The middle section of a mini servo's case holds the motor, carries off 0.65 W of its heat in air of up to 50 °C, and joins a gear deck above to a bottom cover below, both 15.2 x 35.2 mm outside. Measured down from the motor's front face, the deck's seam lies at 0.9 mm and the bottom cover's at 12.2 mm; the motor's axis is 7.1 mm from the middle of the length, its can is 12 mm across and 11.5 mm long, and under it comes a 10.6 mm brush cap, 9.8 mm over one flat that faces the far end. The motor may neither turn nor sink, four 1.6 mm screws pass through on 11.2 x 31.2 mm, a 12.8 mm wide circuit board must find a stop on the lower face, and 30,000 are needed a year.

Heat asks for metal round the can, and nearly everything else runs straight from seam to seam. That suits an extruded aluminium 6063 section, sawn, faced and anodised.

Only the motor's seat is bored: 11.95 mm across and 10.6 mm deep. It stops on a ledge left by the extruded opening for the brush cap. The opening's flat, 0.2 mm clear of the cap's, keeps the motor from turning. The seat's ring is open over 60 degrees toward the near end wall, so it springs and grips the can with 0.05 mm of press.

The four 1.8 mm screw ports open inward by 1.3 mm. Closed, each would need its own thin core in the die. Two beads reach 0.8 mm in from the side walls and stop the board.

The outside is 15.0 x 35.0 mm, 0.1 mm inside both neighbours all round, so small errors in the section don't stand proud. The walls are 1 mm.

The model, in OpenSCAD:

```openscad
// Middle case. z = 0 is the servo's base, 16.2 mm below the motor's front face; the motor stands toward -Y.

$fn = 96;

WIDTH = 15.2;
LENGTH = 35.2;
CORNER_R = 0.8;
SLEEVE_Z = 4.0;
DECK_Z = 15.3;
WALL = 1.0;
ROOM_W = WIDTH - 2 * WALL;
ROOM_L = LENGTH - 2 * WALL;
SCREW_GRID = [11.2, 31.2];
SCREW_HOLE_D = 1.8;
OUTPUT_Y = 8.75;
// gears: [module, teeth]
MOTOR_PINION = [0.3, 8];
FIRST_WHEEL = [0.3, 39];
THIRD_PINION = [0.4, 13];
OUTPUT_WHEEL = [0.4, 31];
MIDDLE_Y = OUTPUT_Y - THIRD_PINION[0] * (THIRD_PINION[1] + OUTPUT_WHEEL[1]) / 2;
MOTOR_Y = MIDDLE_Y - MOTOR_PINION[0] * (MOTOR_PINION[1] + FIRST_WHEEL[1]) / 2;
LEAD_IN = 0.1;
MOTOR_D = 12;
MOTOR_L = 15;
MOTOR_FACE_Z = 16.2;
MOTOR_PRESS = 0.05;  // the seat is open on one side, and springs
MOTOR_CAP = [10.6, 9.8];  // [diameter, over flat]
MOTOR_CAP_H = 3.5;
MOTOR_CAP_PLAY = 0.2;
MOTOR_LEDGE_Z = MOTOR_FACE_Z - MOTOR_L + MOTOR_CAP_H;
SLEEVE_INSET = 0.1;  // the covers stand proud of it all round
SLEEVE_ROOM_W = ROOM_W - 2 * SLEEVE_INSET;
SLEEVE_ROOM_L = ROOM_L - 2 * SLEEVE_INSET;
SEAT_OPENING = 60;
LUG_D = 3.8;
PORT_OPENING = 1.3;
BEAD_D = 1.6;
BEAD_Y = 10.5;
SECTION_R = 0.4;
eps = 0.01;

function polar(radius, angle) = radius * [cos(angle), sin(angle)];

// Rounds the outer corners of a profile.
module rounded(r) {
    offset(r = r) offset(delta = -r) children();
}

// A round with one flat, on +X.
module flatted(size, grow = 0) {
    difference() {
        circle(d = size[0] + grow);
        translate([size[1] - (size[0] - grow) / 2, -size[0] / 2])
            square(size[0]);
    }
}

// The room inside the walls, round the motor's ring, the lugs and the beads.
module room() {
    difference() {
        square([SLEEVE_ROOM_W, SLEEVE_ROOM_L], center = true);
        translate([0, MOTOR_Y])
            circle(d = MOTOR_D + 2 * WALL);
        for (x = [-1, 1], y = [-1, 1])
            translate([x * SCREW_GRID[0] / 2, y * SCREW_GRID[1] / 2])
                circle(d = LUG_D);
        for (x = [-1, 1])  // two beads hold the board down
            translate([x * SLEEVE_ROOM_W / 2, BEAD_Y])
                circle(d = BEAD_D);
    }
}

module voids() {
    rounded(SECTION_R) room();
    translate([0, MOTOR_Y]) {
        rotate(90)
            rounded(SECTION_R * 0.75) flatted(MOTOR_CAP, 2 * MOTOR_CAP_PLAY);
        polygon(concat(
            [[0, 0]],
            [for (k = [-1, 0, 1]) polar(MOTOR_D / 2 + 2 * WALL, -90 + k * SEAT_OPENING / 2)]
        ));
    }
    for (x = [-1, 1], y = [-1, 1])
        translate([x * SCREW_GRID[0] / 2, y * SCREW_GRID[1] / 2])
            rotate(-y * (90 + x * 45)) {
                circle(d = SCREW_HOLE_D);
                translate([0, -PORT_OPENING / 2])
                    square([LUG_D / 2 + 0.5, PORT_OPENING]);
            }
}

// The extruded section: a ring round the motor that opens toward the end wall, and four open screw ports.
module sleeve_section() {
    rounded(SECTION_R * 0.75)
        difference() {
            offset(r = CORNER_R)
                square([WIDTH - 2 * SLEEVE_INSET - 2 * CORNER_R,
                        LENGTH - 2 * SLEEVE_INSET - 2 * CORNER_R], center = true);
            voids();
        }
}

// The motor's seat, bored down to its ledge, with a lead-in.
module motor_seat() {
    seat_r = (MOTOR_D - MOTOR_PRESS) / 2;
    mouth_r = MOTOR_D / 2 + 3 * LEAD_IN;
    rotate_extrude()
        polygon([
            [0, MOTOR_LEDGE_Z],
            [seat_r, MOTOR_LEDGE_Z],
            [seat_r, DECK_Z - 3 * LEAD_IN],
            [mouth_r, DECK_Z],
            [mouth_r, DECK_Z + eps],
            [0, DECK_Z + eps]
        ]);
}

difference() {
    translate([0, 0, SLEEVE_Z])
        linear_extrude(height = DECK_Z - SLEEVE_Z)
            sleeve_section();
    translate([0, MOTOR_Y, 0])
        motor_seat();
}
```
